- Holds eight spring contacts in line under a circuit board, during soldering and each time a plug pushes them up with about 1.2 N apiece.
- Datum: board underside z 0, up positive; y rearward from the socket's front face; x from its middle; mm.
- Springs: section 0.5 wide, 0.4 thick, pitch 1.02. Tails rise through the board at y 15.6 and 17.6 in turn, from 15.6 at x -3.57 (far left, seen from the front) to 17.6 at x 3.57. Below it they bend forward with an inner radius of 1.2 into legs that climb 5° towards the front; leg centre at z -1.29 where y is 13.2. A plug touches the springs no further back than y 7.6.
- Board: 0.8 thick, with two free holes of 1.2 at x ±4.7, y 14.2.
- Free space: 12.6 wide, y 12.6 to 20, 2.6 deep under the board.
- Solder heat reaches it through the tails; V-0 plastic.
- Quantity: 1,000,000 a year.

Solder heat and fine, accurate grooves point to glass-filled PBT, V0 grade. With pegs on top and grooves open below, a plain two-part mould makes it.

The body is 11.6 wide, 5.6 long and 1.9 thick. Each groove is 0.46 wide for a 0.5 spring, so the springs press in from below and stay put for soldering; 0.56 of plastic remains between grooves. The groove's ceiling follows the leg's 5° climb and the 1.2 bend. At the front about 1.1 remains above it. A plug pushes up ahead of the carrier, so the leg bears on the ceiling's front edge and its heel is levered down: for a tail at y 15.6, by at least 1.2 x 5.6 / 2.4 = 2.8 N. The groove is open below, so its grip and the solder joint hold the heel. The tail slots continue up to the board, staggered like its holes.

Two pegs of 1.24 press into the 1.2 board holes and are as long as the board is thick. A 0.15 chamfer starts them.

CAD program (CadQuery, mm):

```python
"""Contact carrier. x and y are the brief's; z 0 is 14.2 below the board's underside (BOARD_Z)."""

from math import cos, radians, tan
import cadquery as cq

EDGE_R = 0.15
PLAY = 0.1
PITCH = 1.02
BOARD_Z = 14.2
BOARD_T = 0.8
CARRIER_W, CARRIER_T, CARRIER_FRONT, CARRIER_BACK = 11.6, 1.9, 13.2, 18.8
PEG_HOLE, PEG_X, PEG_Y = 1.2, 4.7, 14.2
GRIP = 0.04  # interference of what is pressed in
SPRING_W, SPRING_T, SPRING_R, SPRING_NOSE_Y, SPRING_NOSE_Z = 0.5, 0.4, 1.4, 3, 12.4
SPRING_RISE = 5
SHORT_TAIL_Y = 15.6
LONG_TAIL_Y = 17.6
PIN_XS = [(pin - 4.5) * PITCH for pin in range(1, 9)]
TAIL_YS = [SHORT_TAIL_Y, LONG_TAIL_Y] * 4
PEG_PLACES = [(-PEG_X, PEG_Y), (PEG_X, PEG_Y)]
BOARD_TOP = BOARD_Z + BOARD_T
CARRIER_Z = BOARD_Z - CARRIER_T


def spring_leg(y):
    """Height of the middle of a spring's leg, which rises to the nose."""
    rise = radians(SPRING_RISE)
    return SPRING_NOSE_Z + SPRING_R / cos(rise) - (y - SPRING_NOSE_Y) * tan(rise)


carrier = (
    cq.Workplane("XY", origin=(0, 0, BOARD_Z))
    .moveTo(0, (CARRIER_FRONT + CARRIER_BACK) / 2)
    .rect(CARRIER_W, CARRIER_BACK - CARRIER_FRONT)
    .extrude(-CARRIER_T)
    .pushPoints(PEG_PLACES)
    .circle((PEG_HOLE + GRIP) / 2)
    .extrude(BOARD_T)
    .faces(">Z")
    .edges()
    .chamfer(EDGE_R)
)

for x, y in zip(PIN_XS, TAIL_YS):  # each groove grips a spring's leg and heel, and leads its tail to the board
    width = SPRING_W - GRIP
    back = y + SPRING_T / 2
    floor = [(u, spring_leg(u) + SPRING_T / 2) for u in (y - SPRING_T / 2 - PLAY, CARRIER_FRONT - PLAY)]
    groove = (
        cq.Workplane("YZ", origin=(x - width / 2, 0, 0))
        .polyline([(floor[1][0], CARRIER_Z), (back, CARRIER_Z), (back, BOARD_TOP), (floor[0][0], BOARD_TOP), *floor])
        .close()
        .extrude(width)
        .edges("|X")
        .edges(cq.selectors.NearestToPointSelector((x, *floor[0])))
        .fillet(SPRING_R - SPRING_T / 2)
    )
    carrier = carrier.cut(groove)

result = carrier
```
